Please design the door that covers the battery opening in the side of a warehouse truck. The opening is 965 mm long and 850 mm high, in a flat wall. Take its lower front corner as datum.

Four ready-made steel hooks will be joined to the door's back. They drop into wall slots whose feet lie 60 mm ahead of the opening and 50 mm behind it, at heights of 95 and 775 mm. To free the hooks the door must rise 21 mm.

A ledge juts out from the wall, its top 35 mm below the opening. The truck's lid begins 57 mm above the opening. The door may stand out up to 80 mm.

One person takes it off by hand at each battery change, so keep it under 20 kg. It carries only itself and stray knocks, indoors. We need 40 a year.

The door has to cover the opening, reach the hooks outside it and stay light enough to lift. A flat sheet does this at 1,125 mm long and 878 mm high. That covers all four hook slots with 25 mm beyond their centres, and leaves 37 mm under the lid for the 21 mm lift.

I use 2 mm mild steel, laser cut and bent. The sheet weighs about 16 kg.

The only bend is at the foot, where the sheet turns outward into a 24 mm lip. The lip is the handle, and it stiffens the long lower edge. It lies 27 mm above the ledge, enough for fingers underneath. With a lip there is no separate handle to buy, and no hole in the face. Square corners and sharp cut edges can cut the hands that carry the door. So its four corners, two at the top and two on the lip, are rounded to 5 mm, and all edges are deburred and blunted on both faces before the sheet is bent.

At 40 a year one blank and one bend need no tool of their own.

The part in CadQuery (millimetres):

```python
"""Battery door. It hangs on four hooks, and is lifted off by the lip at its foot.

The origin lies in the wall's outer face, 477.5 behind and 325 below the opening's lower front corner.
x points out of the wall, and z up. Of DOOR_Y only the length counts.
"""

import cadquery as cq

DOOR_Y, DOOR_Z, DOOR_LIP, DOOR_T, DOOR_R = (735, 1860), (318, 1195), 24, 2, 5
BEND_R = 2  # inside radius


def length(span):
    return span[1] - span[0]


foot = DOOR_Z[0] - DOOR_T / 2  # DOOR_Z starts at the middle of the lip's sheet

door = (
    cq.Workplane("XZ")
    .polyline([
        (0, DOOR_Z[1]),
        (0, foot),
        (DOOR_LIP, foot),
        (DOOR_LIP, foot + DOOR_T),
        (DOOR_T, foot + DOOR_T),
        (DOOR_T, DOOR_Z[1]),
    ])
    .close()
    .extrude(length(DOOR_Y) / 2, both=True)
)
# The bend, inside and outside
door = door.edges(cq.selectors.NearestToPointSelector((DOOR_T, 0, foot + DOOR_T))).fillet(BEND_R)
door = door.edges("|Y and <X and <Z").fillet(BEND_R + DOOR_T)
# The corners at the top and on the lip, for the hands; all edges are deburred and blunted before bending
door = door.edges("(|X and >Z) or (|Z and >X)").fillet(DOOR_R)

result = door
```
